Inside the tether reel's drum, something has to carry the drum's middle on the shaft tube. One end of the drum is open for a rotary union, so the flange there can't reach the tube. The other end's flange is welded to tube and shell, so the room behind the new part is closed, and hands reach it only from the union's side.

The drum is a rolled shell of 300 mm outside diameter with a 3 mm wall. The tube is 60 mm outside. Both are mild steel, and the new part is welded to both. Its middle sits 30 mm behind the union, so keep it thin.

The reel's drive peaks at 700 N m; assume that all of it passes here. The tether's 6 mm wire rope must also be made fast to this part, inside the drum. A few turns always stay on the drum, so only a small pull arrives. Outdoors, in the rain and under a tether that comes in wet, so the reel is painted; 40 a year.

A flat disc between tube and shell is the shortest path for both torque and hose weight, and it takes the least room beside the union. It is laser-cut from 4 mm S235, close to the shell's 3 mm, so both sides of the weld heat much alike.

The shear is highest at the tube: 700,000/(2π × 30² × 4) = 31 MPa, well within mild steel.

The disc is 293.6 mm across in a 294 mm shell, with a 60.3 mm hole on a 60 mm tube. That lets it slide along the tube to its place, and leaves gaps that a weld closes easily.

The rope is made fast to a staple of 8 mm round bar, 20 mm wide and 12 mm high inside. It is welded to the union's side, 120 mm from the axis, near the shell, where the rope arrives. The rope goes through it and is clamped back on itself with wire rope clips. A plain hole wouldn't hold the rope: the room behind the disc is closed, and nobody can put a stop on the rope's end.

The staple stands 20 mm off the disc, which leaves 8 mm to the union. Its feet stand in line along the rope's pull, so about 22 mm stays free beside them for the weld at the shell.

A 12 mm hole, also 120 mm from the axis, vents the closed room during welding, and is plugged after painting to keep water out. About 21 mm of plate is left outside it.

CAD program (CadQuery, mm):

```python
"""Reel web."""

import math

import cadquery as cq

VENT_D = 12
STAPLE_D, STAPLE_W, STAPLE_H, STAPLE_AT = 8, 20, 12, 120  # round bar; width and height inside; distance from the axis
REEL_T = 4
REEL_CORE = 300
REEL_TUBE = 60
TANK_T = 3

VENT_AT = (120 * math.cos(math.radians(60)), 120 * math.sin(math.radians(60)))  # plugged after painting
d = REEL_CORE - 2 * TANK_T - 0.4
hole = REEL_TUBE + 0.3
leg = (STAPLE_W + STAPLE_D) / 2  # from the staple's middle to the middle of each leg
crown = REEL_T / 2 + STAPLE_H + STAPLE_D / 2

disc = (
    cq.Workplane("XY")
    .circle(d / 2)
    .circle(hole / 2)
    .pushPoints([VENT_AT])
    .circle(VENT_D / 2)
    .extrude(REEL_T / 2, both=True)
)

spine = (  # the rope's staple, welded to the union's side
    cq.Workplane("XZ", origin=(0, STAPLE_AT, 0))
    .moveTo(-leg, 0)
    .lineTo(-leg, crown - leg)
    .threePointArc((0, crown), (leg, crown - leg))
    .lineTo(leg, 0)
)
staple = cq.Workplane("XY", origin=(-leg, STAPLE_AT, 0)).circle(STAPLE_D / 2).sweep(spine)

result = disc.union(staple)
```
